A control cabinet has a service opening in its side, behind the hinged door. It needs a cover that's removed only for service. Measure from the line where door and cover meet, and from the plinth's top.

- The opening runs from 30 to 810 mm rearward and from 29 to 533 mm up.
- Six M4 nuts are pressed into the frame, at 16 and 824 mm rearward, each at heights of 55, 285 and 515 mm.
- The door ends 1.5 mm before the line; keep a 3 mm gap to it.
- The cabinet's rear corner is at 840 mm, and the folded edge of its top hangs down to 560 mm.
- A 460 mm upright steel angle will be spot welded inside, with an earth stud beside it.
- Indoor hall with carton dust; painted like the cabinet. 100 a year.

With an angle welded behind it and a frame all round, the cover can be a plain flat sheet without folds. I use 2 mm DC01, which spot welds well, takes the earth stud and is coated after welding. It's laser cut; 100 a year doesn't call for a tool.

The sheet is 838.5 x 554 mm. It starts 1.5 mm behind the meeting line, which makes the 3 mm gap to the door, and ends flush with the rear corner. Below it clears the plinth by 4 mm and above it stays 2 mm under the folded edge, so it lifts straight off. All round it overlaps the opening by at least 25 mm, to keep dust out.

Six 4.5 mm holes match the nuts, with 0.5 mm of play for a frame that was welded. The corners are rounded to 2 mm, so they don't cut hands and the powder holds there. It weighs about 7.3 kg, which one person can handle.

The part in FreeCAD (millimetres):

```python
"""Side panel, drawn lying with its inner face at z = 0. x runs rearward, and door and cover meet at x = -100; y is the height above the floor, and the plinth's top is at y = 145."""

import FreeCAD as App
import Part
from FreeCAD import Vector

PLINTH_H = 145
SHEET = 2
CAB_REAR = 740
DECK = 725
LIP = 20
DOOR_END, DOOR_Z = -100, (PLINTH_H + 4, DECK - LIP - 2)
PANEL_SCREWS = [(y, z) for y in (DOOR_END + 16, CAB_REAR - 16) for z in (200, 430, 660)]
CLEAR = {2: 2.4, 3: 3.4, 4: 4.5, 5: 5.5, 6: 6.6, 8: 9, 10: 11}


def block(x, y, z):
    """A box between the given ends in x, y and z."""
    return Part.makeBox(x[1] - x[0], y[1] - y[0], z[1] - z[0], Vector(x[0], y[0], z[0]))


def panel(across, up, t):
    """A flat sheet between the given ends, for a piece that is drawn lying and stood up in its place."""
    return block(across, up, (0, t))


def holes(shape, d, places):
    return shape.cut([Part.makeCylinder(d / 2, SHEET + 2, Vector(x, y, -1)) for x, y in places])


p = panel((DOOR_END + 1.5, CAB_REAR), DOOR_Z, SHEET)
p = p.makeFillet(2, [e for e in p.Edges if e.BoundBox.ZLength > SHEET / 2])
p = holes(p, CLEAR[4], PANEL_SCREWS)

result = p
Part.show(result)
```
